A canvas clamp slides on a beech mast, 38 mm wide and 20 mm thick, and grips it when a knob pulls an M6 cup-head bolt forward; this part carries that pull, up to 2,080 N, round to the back of the mast. There it may bear only in two rebates in the rear edges, 6 mm wide and 4 mm deep, because the mast's back slides on a fixed post and past a wide rail that crosses it, flush with its front. In front it lies in a pocket of the clamp body, 56 mm wide, 42 mm high and reaching 9.5 mm ahead of the mast's face, where the bolt's head, 3.6 mm high, must fit behind it and its 6.4 mm square neck must not turn; 10,000 a year, used indoors.

Strip bent to a C fits round the mast, 40 mm long and 3 mm thick. Its lips sit 1 mm below the mast's back and bear on 5.5 mm of each rebate: 2,080 / (2 × 5.5 × 40) = 4.7 MPa on the wood.

The back is the critical section. Each lip pulls 1,040 N, 16.25 mm from the centre, and beside the bolt hole (40 − 6.6) × 3² / 6 = 50 mm³ takes it at 337 MPa. That calls for S355 steel, which yields at 355.

Inside, the C is 48 mm wide with 5 mm bend radii, so each lip is already flat where it meets the mast's edge. Its back stands 4.5 mm off the mast, which clears the bolt's head, and has 2 mm of pocket ahead of it, so it grips before it seats. A 6.6 mm square hole holds the neck.

A die blanks and lips the strip; a brake closes the walls, since a punch would be trapped. Zinc plated.

The model, in CadQuery:

```python
"""Clamp hook."""

import cadquery as cq

EDGE = 2
PLAY = 0.5
MAST_W = 38
MAST_T = 20
TRACK_W, TRACK_DEEP = 6, 4  # rebates in its rear edges, where the clamp's hook passes post and rail
HOOK_T, HOOK_L, HOOK_BEND = 3, 40, 5
HOOK_SQUARE, NECK_R = 6.6, 1  # for the square neck of an ISO 8678 M6 bolt
HOOK_CLEAR = 4.5
HOOK_W, HOOK_GRIP = MAST_W + 2 * (HOOK_BEND + HOOK_T), TRACK_W - PLAY
HOOK_H = HOOK_CLEAR + MAST_T - TRACK_DEEP + 2 * HOOK_T

# A C with its back on z = 0 and x along the mast, behind whose edges its ends run
inside = (
    cq.Workplane("XY", origin=(0, 0, HOOK_T))
    .box(HOOK_L, HOOK_W - 2 * HOOK_T, HOOK_H - 2 * HOOK_T, centered=(True, True, False))
    .edges("|X")
    .fillet(HOOK_BEND)
)
mouth = cq.Workplane("XY", origin=(0, 0, HOOK_H)).box(HOOK_L, MAST_W - 2 * HOOK_GRIP, HOOK_H)
neck = (
    cq.Workplane("XY")
    .rect(HOOK_SQUARE, HOOK_SQUARE)
    .extrude(HOOK_T)
    .edges("|Z")
    .fillet(NECK_R)
)
hook = (
    cq.Workplane("XY")
    .box(HOOK_L, HOOK_W, HOOK_H, centered=(True, True, False))
    .edges("|X")
    .fillet(HOOK_BEND + HOOK_T)
    .cut(inside)
    .cut(mouth)
    .edges("|Z")
    .edges(">Z")
    .fillet(EDGE)
    .cut(neck)
)

result = hook
```
